Pedestals and drive unit of a balancing machine are shifted along a cast-iron bed and then clamped by M12 bolts, each of which needs a nut that slides in the bed's T-slot. Below the bed's top the slot is 14 mm wide for 18.5 mm, then 24 mm wide down to 28 mm; above it the clamped unit has a keyway 14 mm wide and 4 mm deep, and the bolt's tip comes down to between 23 and 25 mm below the top. A pedestal takes a rotating 500 N at 598 mm above the bed, with bolts 205 mm and sole edges 240 mm from its middle, which adds up to 500 × 598 / 445 = 0.67 kN to a bolt's preload; one machine uses five nuts, so 600 are made a year.

What limits a nut in this slot is thread length: the head room is only 9.5 mm high, less than one diameter of an M12 bolt. So the neck is threaded too. The head is 8 mm thick and the neck rises 21.5 mm above it, which gives 29.5 mm of thread, 26 mm of it engaged by the shorter reach of bolt.

The neck ends 3 mm above the bed, inside the keyway and 1 mm short of its roof. If it touched there, the bolt would pull against the neck and not press the unit onto the rails.

The head is 22 mm wide and the block 30 mm long. It bears on the slot's lips over about 235 mm². The neck, 13.7 mm wide, slides with 0.3 mm of play. The head's upright corners are chamfered by 1.5 mm.

It is milled from C45 flat bar, tapped and blackened.

The model, in CadQuery:

```python
"""Slot block. A long T-nut whose neck rises into the keyway of the pedestal, which carries it along

z = 0 is the top of the head, where it bears on the slot's lips, 18.5 mm below the bed's top; x runs along the slot.
"""

import cadquery as cq

SLOT_THROAT = 14
SLOT_LIP = 18.5
SLOT_BLOCK_L, SLOT_BLOCK_HEAD, SLOT_BLOCK_NECK = 30, (22, 8), SLOT_THROAT - 0.3  # the head has the section of DIN 508
KEY_SEAT = 4

(head, under), top = SLOT_BLOCK_HEAD, SLOT_LIP + KEY_SEAT - 1

nut = (
    cq.Workplane("XY")
    .rect(SLOT_BLOCK_L, head)
    .extrude(-under)
    .edges("|Z")
    .chamfer(1.5)
)
neck = cq.Workplane("XY").rect(SLOT_BLOCK_L, SLOT_BLOCK_NECK).extrude(top)
bore = cq.Workplane("XY", origin=(0, 0, -under)).circle(12 / 2).extrude(under + top)

result = nut.union(neck).cut(bore)
```
